On an alignment stage, two M4 socket-head screws sit in 7.5 mm bores in the edge of a 12.7 mm thick aluminium wall, 28 mm above and below the stage's centre, and a technician turns them with a 3 mm hexagon key. Design the piece that stops them from being wound out and lost, yet lets the key in: it lies in a recess 70.6 mm long and 3 mm deep across the full edge, must not stand proud, and sees only the push of a screw wound back by hand. Between the bores the wall is solid for 11 mm below the recess floor, and slots cross it beyond that; 300 a year, in clean room air.

A flat strip over both bores does the job. It is milled from aluminium bar, tumbled and anodised like the wall around it.

It measures 70 × 12.5 × 3 mm: 0.6 mm shorter than the recess and 0.2 mm narrower than the wall, so it drops in and never overhangs. Its thickness fills the recess flush.

Two 4.5 mm holes stand over the screws, 28 mm either side of the middle. The 3 mm key passes, being 3.5 mm over its corners, but the 7 mm screw head does not.

Two countersunk M4 × 10 screws hold the strip, 15.2 mm either side of the middle. They reach 7 mm into the wall, and their tapped holes, 10.6 mm deep to the drill's tip, end within its 11 mm of solid metal. Their seats are 9.4 mm across and 2.45 mm deep, so the heads lie flush with the face and the strip keeps a little metal under them.

CAD program (CadQuery, mm):

```python
"""Front strip."""

import cadquery as cq

CLEAR = {2: 2.4, 2.5: 2.9, 3: 3.4, 4: 4.5, 5: 5.5}
COUNTERSINK = {2: 4.4, 2.5: 5.5, 4: 9.4}
UPRIGHT_T = 12.7
JACK_SPAN = 28
JACKS = (JACK_SPAN, -JACK_SPAN)
KEY_HOLE = 4.5
STRIP_T = 3
FRONT_STRIP_L = 70
FRONT_STRIP_SCREWS = (15.2, -15.2)

strip = (
    cq.Workplane("XZ")
    .rect(UPRIGHT_T - 0.2, FRONT_STRIP_L)
    .extrude(-STRIP_T)
    .pushPoints([(0, z) for z in JACKS])
    .hole(KEY_HOLE)
    .pushPoints([(0, z) for z in FRONT_STRIP_SCREWS])
    .cskHole(CLEAR[4], COUNTERSINK[4], 90)
)

result = strip
```
